In a robot's lift, a level ball screw pushes the foot of a linkage. One block per corner must hold the outer end of that screw and the linkage's fixed pivot. Datum: the point where the screw's axis (y, outward) crosses the pivot axis (x).

- House two 15 × 32 × 9 mm angular-contact bearings from y = 12 to 30. The screw pulls them inward with 3.1 kN.
- Let the 20 mm screw pass.
- Take a 12 mm shoulder screw with M10 thread at each side, on the pivot axis. The links push outward with 3.1 kN and down with 1.1 kN.
- Fit between link bushes whose faces are at x = ±27.
- Take a plate that presses on the bearings' outer rings.
- Stand on a flat deck 28 mm below the datum, screwed from underneath, and return to its place after removal.
- Stay below a beam 43 mm above the datum.
- 1,600 a year.

The screw pulls inward as hard as the links push outward. If one solid block takes both, that thrust closes inside it and the deck sees little but the 1.1 kN downward. I mill it from C45 bar, 53.8 mm wide, 43.4 long and 50 high, which leaves 0.1 mm to each bush.

The bearing seat, 32 mm in diameter and 17.4 deep, opens outward, so the pull presses the bearings onto a shoulder. Behind it a 26 mm bore clears the screw. The walls beside the bearings are 10.9 mm thick, and those with the M10 threads 13.9 mm. Four M4 threads in the outer face hold the bearing plate. Each bearing made for pairing may be up to 0.25 mm narrower than 9 mm, so in a seat 18 deep the pair would end flush with the face or up to 0.5 mm below it, and the plate wouldn't press on the outer rings. The outer face therefore lies 0.6 mm further back, at y = 29.4, with the shoulder at y = 12. The seat's depth, held within 0.05, leaves the rings 0.05 to 0.65 mm proud for the plate to press on.

The foot has four M6 threads. One pressed 5 mm dowel fixes its place, and a second hole 14 mm away takes a relieved pin that only stops it turning; two full dowels would need an exact hole distance. The bearing seat, its face and the foot are cut in one set-up, so the screw lies true to the deck.

CAD program (build123d, mm):

```python
"""Lower seat. Holds the screw's bearing pair and the short links' pivots, so the thrust closes within it."""

from build123d import *

DECK_Z = 131
DECK_T = 8
DECK_TOP = DECK_Z + DECK_T
LIFT_Z = 167
SEAT_Y = 222
PLAY = 0.1
DOWEL_HOLE = 4.97
DOWEL_D = 5
SEAT_W, SEAT_Y0, SEAT_Y1, SEAT_TOP, SEAT_BORE = 54 - 2 * PLAY, 208, 252, 22, 26
SEAT_SCREWS, SEAT_DOWEL, SEAT_DIAMOND = [(u, y) for u in (-20, 20) for y in (214, 244)], (0, 214), (0, 228)
CAP_HOLES = [(-20, 13), (20, 13), (-20, -5), (20, -5)]
SCREW_BEARING = (15, 32, 9)
RING_PROUD = 0.6  # of two bearings 9 wide; each may be 0.25 narrower, and the cap must still press on them
PITCH = {3: 0.5, 4: 0.7, 5: 0.8, 6: 1, 8: 1.25, 10: 1.5}
DOWN = (Align.CENTER, Align.CENTER, Align.MAX)
X, Y, Z = Vector(1, 0, 0), Vector(0, 1, 0), Vector(0, 0, 1)


def at(x, y, z, normal=Z, across=None):
    """A place whose z points along normal."""
    return Plane((x, y, z), x_dir=across or (Y if abs(normal.X) > 0.5 else X), z_dir=normal).location


def bore(d, depth):
    Cylinder(d / 2, depth, align=DOWN, mode=Mode.SUBTRACT)


def tapped(d, depth):
    """A blind thread, drilled three pitches deeper."""
    bore(d, depth)
    bore(round(d - PITCH[d] + 0.01, 1), depth + 3 * PITCH[d])


foot, y0, y1 = DECK_TOP - LIFT_Z, SEAT_Y0 - SEAT_Y, SEAT_Y1 - RING_PROUD - SEAT_Y
with BuildPart() as seat:
    with BuildSketch(Plane.XZ.offset(-y0)) as outline:
        with Locations((0, foot)):
            Rectangle(SEAT_W, SEAT_TOP - foot, align=(Align.CENTER, Align.MIN))
        chamfer(outline.vertices().group_by(Axis.Y)[-1], 4)
        Circle(SEAT_BORE / 2, mode=Mode.SUBTRACT)
    extrude(amount=y0 - y1)
    with Locations(at(0, y1, 0, Y)):
        bore(SCREW_BEARING[1], 2 * SCREW_BEARING[2] - RING_PROUD)  # within 0.05
    chamfer(seat.edges().filter_by(GeomType.CIRCLE).sort_by(Axis.Y)[-1], 0.5)
    with Locations(*[at(u, y1, z, Y) for u, z in CAP_HOLES]):
        tapped(4, 8)
    with Locations(at(SEAT_W / 2, 0, 0, X)):
        bore(10, SEAT_W)
    with Locations(*[at(u, y - SEAT_Y, foot, -Z) for u, y in SEAT_SCREWS]):
        tapped(6, 10)
    for (u, y), d in ((SEAT_DOWEL, DOWEL_HOLE), (SEAT_DIAMOND, DOWEL_D)):
        with Locations(at(u, y - SEAT_Y, foot, -Z)):
            bore(d, 8)

result = seat.part
```
